This part carries the actuator that swings a water lance, and it rides up and down on two rail carriages. Datum is the actuator's axis. The actuator has a 44 mm round spigot and a 92 mm square flange, 12 mm thick, with 9 mm holes at ±36 mm both ways; it comes on from behind. The rail carriages are centred 92 mm to each side and 8 mm up, each 44 mm wide and 77 mm high, with M5 threads at ±16 mm across and ±18 mm up. When this part is at its lowest, a guide roller's axle with a 32 mm collar crosses its plane 102 mm to each side and 60 mm below the datum. The jet pushes with 1400 N along a line 156 mm in front of this part's mid-plane; a cam roller 42 mm in front of it holds against this push. The side force reaches 3.6 kN. Spray gets everywhere. We build 40 a year.

All the faces to be joined are parallel, so one flat plate is enough. I cut it from 12 mm stainless 304, which needs no coating between the clamped faces.

It is 240 mm wide, reaching past both rail carriages. In the middle it spans 50 mm above and below the axis to back the actuator's flange. Towards the sides its lower edge steps up to −26 mm, which clears the axle collars by 18 mm and leaves wings 76 mm high.

Jet and cam roller form a couple of 1400 N × 0.114 m = 160 N m, which twists each wing with 80 N m. For a 76 × 12 mm section that is about 24 MPa.

A 44.2 mm hole centres the spigot, so the side force does not rest on the screws alone. Around it are four M8 threads, because the actuator's screws come from behind and nuts would have to be held in the 22 mm gap in front of the plate. Eight 5.5 mm holes take the M5 screws into the rail carriages.

The part in CadQuery (millimetres):

```python
"""Standoff slider."""

import cadquery as cq

CLEAR = {4: 4.5, 5: 5.5, 6: 6.6, 8: 9, 10: 11, 12: 13.5, 16: 17.5, 20: 22}  # ISO 273 medium
RAIL_Y = 92
RAIL_BLOCK_UP = 8
RAIL_BLOCK_HOLES = [(u, v) for u in (-16, 16) for v in (-18, 18)]
SLIDER_T = 12
SWING_BOLTS = [(u, v) for u in (-36, 36) for v in (-36, 36)]


def both_ends(half):
    """Corners, and their mirror image about the second axis."""
    return [*half, *[(-x, y) for x, y in half[::-1] if x]]


SLIDER_SCREW_SPOTS = [(k * RAIL_Y + u, RAIL_BLOCK_UP + v) for k in (-1, 1) for u, v in RAIL_BLOCK_HOLES]

result = (
    cq.Workplane("XY")
    .polyline(both_ends([(48, -50), (60, -26), (RAIL_Y + 28, -26), (RAIL_Y + 28, 50)]))
    .close()
    .extrude(SLIDER_T)
    .edges("|Z")
    .fillet(8)
    .faces(">Z")
    .workplane(origin=(0, 0, SLIDER_T))
    .hole(44.2)
    .pushPoints(SWING_BOLTS)
    .hole(8)
    .pushPoints(SLIDER_SCREW_SPOTS)
    .hole(CLEAR[5])
)
```
